The turret turns on a robot's base and carries the upper arm's pivot from both sides. 40 a year.

Datum: the turning axis, on the base reducer's output face; x forward, y across, z up.
- Output: 76 mm across, twelve M4 on a 57 mm circle. Cables rise through its middle in a tube of 25 mm bore.
- Below it is a fixed neck of 62 mm radius. The base's top is at z -46; the gap needs covering against splashes.
- Arm's pivot: x 75, z 134. Its barrel is 170 mm wide and 63 in radius, and swings from 60 degrees back to 140 forward. From 81 mm off the pivot's axis the arm is wider than the barrel, and reaches y 124 and -106.
- Drive side: a hub of 68 mm with a 93 x 10 flange seating at y 119, eight M5 on an 80 circle. It takes all the torque, 204 N m at peak.
- Other side: a hollow pivot of 70 mm, its 88 mm flange seating at y -97, six M4 on 79. The cables enter it from outside, out of a clamp that seats at x 68, y -109.5, z 48 with two M3, 28 mm apart on a line that rises 34 degrees to the rear.
- Turning peak: 137 N m.

Two cheeks, a bridge and a hidden way for cables make a hollow shape that would start as a 37 kg block if milled. I sand cast it in A356 with one core for its hollows and the fork's gap, then mill it from four sides. Walls are about 5 mm, with 1.2 degrees of draft on the cheeks.

The fork is 174 mm wide, 2 mm clear of the barrel each side. The drive cheek is a closed box 44 mm deep, because it takes the torque: 204 N m on a 40 mm radius is about 640 N for each of eight screws. The other cheek is an open tray, so that cables can be laid from outside before a cover closes it.

A 68 mm opening in the bridge's top lets a key reach the output's screws, whose heads span 64 mm. The skirt comes down to 2 mm above the base. The bridge's joint with the cable cheek is thick and may be porous. So may the ring round the hub's seat, which is up to 44 mm deep as cast and holds the eight M5. First castings need an X-ray of both.

The model, in CadQuery:

```python
"""Turret. z = 0 lies 196 mm below the brief's datum, so the output's face is at z = 196."""

import math
import cadquery as cq

SHOULDER_X, SHOULDER_Z = 75, 330
PX = cq.Location((0, 0, 0), (0, 1, 0), 90)
PY = cq.Location((0, 0, 0), (1, 0, 0), -90)
NY = cq.Location((0, 0, 0), (1, 0, 0), 90)
PZ = cq.Location((0, 0, 0))
NZ = cq.Location((0, 0, 0), (1, 0, 0), 180)
PITCH = {3: 0.5, 4: 0.7, 5: 0.8, 6: 1, 8: 1.25, 10: 1.5}
CLEAR = {3: 3.4, 4: 4.5, 5: 5.5, 6: 6.6, 8: 9, 10: 11}
LEAD_IN = 0.5
DRAFT = 1.2  # on cast walls
WALL = 5  # of the castings
STOCK = 2.5  # on a casting's machined faces


def place(x=0, y=0, z=0, turn=0):
    """A place turned about its own z."""
    return cq.Location((x, y, z), (0, 0, 1), turn)


def ring(at, circle, count, start=0):
    return [at * place(turn=start + 360 * k / count) * place(circle / 2) for k in range(count)]


def both(size):
    return (-size, size)


def revolved(points):
    """The solid that the half section (radius, z) makes about z."""
    return cq.Workplane("XZ").polyline(points).close().revolve(360, (0, 0, 0), (0, 1, 0)).val()


def rod(at, d, z0, z1):
    return cq.Workplane("XY", origin=(0, 0, z0)).circle(d / 2).extrude(z1 - z0).val().moved(at)


def block(xs, ys, zs):
    size = [b - a for a, b in (xs, ys, zs)]
    return cq.Workplane("XY").box(*size, centered=False).translate((xs[0], ys[0], zs[0])).val()


def holes(kind, spots, d, depth, through=False):
    """Like holes, each at a place whose z points out of the metal. kind: drill, tap, mill, or seat (H7, with a lead-in)."""
    r, floor = d / 2, -depth - 0.5 * through
    top, end = [(0, 0.5), (r, 0.5)], [(r, floor), (0, floor)]
    if kind == "seat":
        top = [(0, 0.5), (r + LEAD_IN, 0.5), (r + LEAD_IN, 0), (r, -LEAD_IN)]
    if kind == "tap" and not through:  # the tap drill goes three pitches deeper
        p = PITCH[d]
        end = [(r, floor), (r - p / 2, floor), (r - p / 2, floor - 3 * p), (0, floor - 3 * p)]
    tool = revolved(top + end)
    return cq.Compound.makeCompound([tool.moved(at) for at in spots])


def zero_marks(*spots):
    """Witness marks. Those on the two sides of a joint line up at its zero, where its encoder's turn count is set."""
    return holes("drill", spots, 2, 1)


def normal_between(a, b):
    """Which way the side of a hull looks that runs from disc a to disc b."""
    return math.atan2(b[1] - a[1], b[0] - a[0]) - math.acos((a[2] - b[2]) / math.dist(a[:2], b[:2]))


def hull(discs, z=0, grow=0):
    """The outline stretched round discs (x, y, radius), listed anticlockwise."""
    discs = [(x, y, r + grow) for x, y, r in discs]
    after = discs[1:] + discs[:1]
    turns = list(map(normal_between, discs, after))

    def on(disc, turn):
        return disc[0] + disc[2] * math.cos(turn), disc[1] + disc[2] * math.sin(turn)

    outline = cq.Workplane("XY", origin=(0, 0, z)).moveTo(*on(discs[0], turns[-1]))
    for disc, then, a, b in zip(discs, after, turns[-1:] + turns, turns):
        outline = outline.threePointArc(on(disc, a + (b - a) % math.tau / 2), on(disc, b)).lineTo(*on(then, b))
    return outline.close()


def prism(discs, z0, z1, grow=0, taper=0, edge=0):
    """A hull drawn up from z0 to z1, with draft and a rounded top edge."""
    solid = hull(discs, z0, grow).extrude(z1 - z0, taper=taper)
    if edge:
        solid = solid.faces(">Z").edges().fillet(edge)
    return solid.val()


def slab(discs, y0, y1, **how):
    """The same for a side view (x, z, radius), drawn from y0 to y1."""
    if y1 > y0:
        return prism([(x, -z, r) for x, z, r in discs[::-1]], y0, y1, **how).moved(PY)
    return prism(discs, -y0, -y1, **how).moved(NY)


def on_rim(discs, inset, near):
    """Screw places (x, z, outward angle) that lie inset from a hull's edge, next to the given points."""
    sides, found = list(map(normal_between, discs, discs[1:] + discs[:1])), []
    for x, z in near:

        def depth(turn):
            return max(r - (x - u) * math.cos(turn) - (z - v) * math.sin(turn) for u, v, r in discs)

        way = min(sides + [math.atan2(z - v, x - u) for u, v, r in discs], key=depth)
        out = depth(way) - inset
        found.append((round(x + out * math.cos(way), 1), round(z + out * math.sin(way), 1), math.degrees(way)))
    return found


def rim_bosses(spots, y0, y1, d):
    """Bosses along y that run out into the wall."""
    out = [[(x, z, d / 2), (x + d * math.cos(math.radians(a)), z + d * math.sin(math.radians(a)), d / 2 + 3)] for x, z, a in spots]
    return [slab(discs, y0, y1) for discs in out]


def inside_corners(body):
    """Its edges where two faces meet in a hollow corner."""
    solid, corners = body.solids().val(), []
    for edge in solid.Edges():
        middle = edge.positionAt(0.5)
        n = [face.normalAt(middle) for face in solid.Faces() if any(edge.isSame(e) for e in face.Edges())]
        if math.degrees(n[0].getAngle(n[-1])) > 12 and solid.isInside(middle + (n[0] - n[-1]).normalized() * 0.2):
            corners.append(edge)
    return body.newObject(corners)


# strain wave reducer, size 25
OUT_D, OUT_CIRCLE, OUT_COUNT = 76, 57, 12

# The trunnion's flange seats on the fork's cheek; the journal hangs below.
TRUNNION_FLANGE, TRUNNION_CIRCLE, TRUNNION_COUNT, TRUNNION_M = 88, 79, 6, 4
TRUNNION_BODY, TRUNNION_BODY_L = 70, 10

CLAMP_Y = 14
HARNESS_H = 13
J1_OUT_Z = 196
SKIRT_R, SKIRT_Z, CONE_R, CONE_Z = 89, 152, 63, 216
FORK_Y, DRIVE_CHEEK_Y, CABLE_CHEEK_Y = 87, 131, -116
CHEEK = [(SHOULDER_X, SHOULDER_Z, 64), (-29, 244, 15), (-20, 200, 12), (74, 199, 11)]
BRIDGE_TOP = 241
BRIDGE = [(62, BRIDGE_TOP - 6, 6), (-33, BRIDGE_TOP - 10, 10), (-19, 201, 11), (48, 198, 8), (60, 208, 8)]
TURRET_FLOOR, CABLE_HOLE = 8, 28  # on the J1 output
CAP_D, CAP_T, HUB_D, HUB_FLANGE_T, HUB_CIRCLE = 93, 2, 68, 10, 80
HUB_SEAT_Y = DRIVE_CHEEK_Y - CAP_T - HUB_FLANGE_T
LID_D, LID_CIRCLE, LID_T, LID_HOLE = 84, 76, 2, 68  # over the J1 output's screws
CHEEK_SCREWS = on_rim(CHEEK, 5, [(132, 330), (104, 256), (72, 196), (-24, 200), (-10, 296), (62, 386)])
CHEEK_SLANT = 56
TRUNNION_Y = -FORK_Y - TRUNNION_BODY_L
J2_TRUNNION_AT = place(SHOULDER_X, TRUNNION_Y, SHOULDER_Z) * NY * place(turn=CHEEK_SLANT)
J2_LOOP_AT, J2_LOOP_R = place(SHOULDER_X, CABLE_CHEEK_Y, SHOULDER_Z) * NY * place(turn=CHEEK_SLANT), 42
CLAMP_AT = J2_LOOP_AT * place(-75, -J2_LOOP_R, -HARNESS_H / 2)  # on a rib in the cable cheek
HUB_AT = place(SHOULDER_X, HUB_SEAT_Y, SHOULDER_Z) * PY * place(turn=12)
LID_AT, LID_RING = place(0, 0, BRIDGE_TOP - LID_T), 6
J1_BOSS_Z = J1_OUT_Z - 2
TURRET_HOLES = {
    "face round the J1 pilot": holes("mill", [place(0, 0, J1_BOSS_Z - STOCK) * NZ], 96, STOCK),
    "J1 output's pilot": holes("seat", [place(0, 0, J1_BOSS_Z) * NZ], OUT_D, 2),
    "cable hole": holes("mill", [place(0, 0, J1_OUT_Z) * NZ], CABLE_HOLE, TURRET_FLOOR + STOCK, True),
    "J1 output's screws": holes("drill", ring(place(0, 0, J1_OUT_Z) * NZ, OUT_CIRCLE, OUT_COUNT), CLEAR[4], TURRET_FLOOR + STOCK, True),
    "lid's face": holes("mill", [LID_AT * place(0, 0, LID_T)], LID_D + 1, LID_T),
    "face for the J1 screws' heads": holes("mill", [place(0, 0, J1_OUT_Z + TURRET_FLOOR + STOCK)], LID_HOLE - 2, STOCK),
    "lid's screws": holes("tap", ring(LID_AT, LID_CIRCLE, 4, 45), 3, LID_RING, True),
    "recess for hub and cap": holes("mill", [HUB_AT * place(0, 0, CAP_T + HUB_FLANGE_T)], CAP_D + 1, CAP_T + HUB_FLANGE_T),
    "hub's bore": holes("seat", [HUB_AT], HUB_D, HUB_SEAT_Y - FORK_Y, True),
    "hub's screws": holes("tap", ring(HUB_AT, HUB_CIRCLE, 8, 22.5), 5, 11),
    "trunnion's face": holes("mill", [J2_TRUNNION_AT * place(0, 0, STOCK)], TRUNNION_FLANGE + 1, STOCK),
    "trunnion's bore": holes("seat", [J2_TRUNNION_AT], TRUNNION_BODY, TRUNNION_BODY_L, True),
    "trunnion's screws": holes("tap", ring(J2_TRUNNION_AT, TRUNNION_CIRCLE, TRUNNION_COUNT, 180 / TRUNNION_COUNT), TRUNNION_M, TRUNNION_BODY_L, True),
    "cover's screws": holes("tap", [place(x, CABLE_CHEEK_Y, z) * NY for x, z, _ in CHEEK_SCREWS], 4, 9),
    "harness clamp's screws": holes("tap", [CLAMP_AT * place(0, y) for y in both(CLAMP_Y)], 3, 7),
    "zero marks": zero_marks(place(0, -SKIRT_R, SKIRT_Z + 3) * NY, place(SHOULDER_X + CHEEK[0][2], FORK_Y + 4, SHOULDER_Z) * PX),
}


def turret_cone():
    return revolved([(0, SKIRT_Z - STOCK), (SKIRT_R, SKIRT_Z - STOCK), (SKIRT_R, SKIRT_Z + 6), (CONE_R, CONE_Z), (0, CONE_Z)])


def bridge_blends():
    """Where its top and its front run into the cheeks."""
    blends = cq.Workplane(obj=slab(BRIDGE, -FORK_Y, FORK_Y))
    for y in both(FORK_Y):
        blends = blends.union(slab(BRIDGE, y, 2 * y, grow=2 * WALL))
    return inside_corners(blends).fillet(WALL).intersect(slab(CHEEK, -FORK_Y, FORK_Y, grow=-3))


def turret_middle():
    middle = cq.Workplane(obj=turret_cone()).union(slab(BRIDGE, -FORK_Y, FORK_Y))
    return inside_corners(middle).fillet(WALL).union(bridge_blends())


def skirt_room():  # over the base's neck
    low, roof = SKIRT_Z - STOCK - 1, J1_OUT_Z + 2
    neck = revolved([(0, low), (SKIRT_R - WALL, low), (SKIRT_R - WALL, SKIRT_Z + 5), (67, roof - 3), (63, roof), (50, roof), (45, J1_BOSS_Z - STOCK), (0, J1_BOSS_Z - STOCK)])
    behind = revolved([(42, roof + 8), (50, roof - 1), (65, roof - 3), (CONE_R - 4, CONE_Z - WALL), (42, CONE_Z - WALL)])
    behind = cq.Workplane(obj=behind).intersect(block((-70, -34), both(70), (0, CONE_Z)))  # behind the bridge
    return cq.Workplane(obj=neck).union(behind)


def turret_room():  # the cables' way through bridge and cheeks
    axis, floor = place(SHOULDER_X, 0, SHOULDER_Z) * PY, J1_OUT_Z + TURRET_FLOOR
    trunnion_y, open_y = TRUNNION_Y - STOCK, CABLE_CHEEK_Y - STOCK - 1
    clamp_y = CABLE_CHEEK_Y + HARNESS_H / 2
    room = (
        cq.Workplane(obj=slab(CHEEK, FORK_Y + WALL, DRIVE_CHEEK_Y - WALL, grow=-WALL - 0.5, edge=4))
        .union(slab(CHEEK, -FORK_Y - WALL, open_y, grow=-WALL - 0.5))
        .union(slab([(58, BRIDGE_TOP - WALL - 4, 4), (-32, BRIDGE_TOP - WALL - 5, 5), (-23, floor + 4, 4), (58, floor + 4, 4)], -FORK_Y - 10, FORK_Y + 10))
        .cut(rod(LID_AT, LID_D + 8, -LID_RING, LID_T))
        .union(rod(PZ, LID_HOLE, floor, BRIDGE_TOP + 1))
        .cut(rod(PZ, LID_HOLE + 4, floor - 1, floor + STOCK))
        .union(rod(PZ, CABLE_HOLE - 2 * STOCK, J1_BOSS_Z - STOCK - 1, floor + STOCK + 1))
        .cut(revolved([(0, FORK_Y), (40, FORK_Y), (40, 98), (47, 104), (47, 110), (51, 114), (66, 114), (66, DRIVE_CHEEK_Y), (0, DRIVE_CHEEK_Y)]).moved(axis))
        .cut(rod(axis, TRUNNION_FLANGE + 4, trunnion_y, -FORK_Y))
    )
    for boss in rim_bosses(CHEEK_SCREWS, -FORK_Y, open_y, 10):
        room = room.cut(boss)
    return (
        room.cut(prism([(0, y, 4) for y in both(CLAMP_Y)], clamp_y + FORK_Y, 0).moved(CLAMP_AT))
        .union(rod(axis, HUB_D - 2 * STOCK, FORK_Y - 1, DRIVE_CHEEK_Y + 1))
        .union(rod(axis, TRUNNION_BODY - 2 * STOCK, trunnion_y - 1, 1 - FORK_Y))
    )


turret = (
    turret_middle()
    .union(slab(CHEEK, FORK_Y, DRIVE_CHEEK_Y, taper=DRAFT, edge=8))
    .union(slab(CHEEK, -FORK_Y, CABLE_CHEEK_Y - STOCK, taper=DRAFT))
    .cut(turret_room())
    .cut(skirt_room())
    .cut(block(both(100), both(100), (SKIRT_Z - 10, SKIRT_Z)))
    .cut(block((-60, 150), (CABLE_CHEEK_Y - 10, CABLE_CHEEK_Y), (170, 400)))
)
for tools in TURRET_HOLES.values():
    turret = turret.cut(tools)

result = turret
```
